I need the plate that ends each leg of a floor-standing gantry. Eight legs are upright 100 mm square steel tubes, 10 mm wall, outer corners rounded 12 mm, closed at the top. The ninth is a 50 mm square tube, 4 mm wall, that leans 30° from vertical. All are centred on the plate and join it permanently.

Measured from that centre, four M12 levelling studs rise from the floor on a 124 mm square. Each has a nut, 18 across flats, below the plate and one above it. Floor anchors stand close by, so stay within 168 mm square.

In an emergency stop a column puts about 1,000 Nm of tipping moment on its plate, besides 2 kN of weight. Indoors, dry. 225 a year.

The tipping moment sets the thickness. Two studs on one side hold it, so each pulls 1,000/(2 × 0.124) = 4.0 kN. From a stud to the tube's rounded corner is about 22 mm, so the plate bends under 88 Nm. Over a strip 40 mm wide, 15 mm of S235 sees 88,000/(40 × 15²/6) = 59 MPa. That is low, and the plate stays flat enough to level a column on.

The outline is 160 mm square, which leaves 18 mm from stud to edge and keeps clear of the anchors. The 13.5 mm holes let the studs stand slightly askew. Since each stud sits diagonally off a tube corner, a nut clears the tube by about 11 mm and the weld has room.

A 40 mm hole in the middle vents the tube while it is welded. Everything is flat, so it is laser cut, drilled for the studs, then tumbled, welded to its leg and painted.

The part in OpenSCAD (millimetres):

```openscad
// Foot plate.

$fn = 96;

FOOT = 160;
FOOT_T = 15;
FOOT_R = 8;
STUD_PITCH = 124;
CLEAR_12 = 13.5;
VENT_D = 40;
eps = 0.01;

module rectangle(width, height, radius) {
    offset(r = radius)
        square([width - 2 * radius, height - 2 * radius], center = true);
}

module drill(d, depth) {
    translate([0, 0, -eps])
        cylinder(d = d, h = depth + 2 * eps);
}

difference() {
    linear_extrude(FOOT_T)
        rectangle(FOOT, FOOT, FOOT_R);

    for (x = [-1, 1], y = [-1, 1])
        translate([x * STUD_PITCH / 2, y * STUD_PITCH / 2, 0])
            drill(CLEAR_12, FOOT_T);

    drill(VENT_D, FOOT_T);
}
```
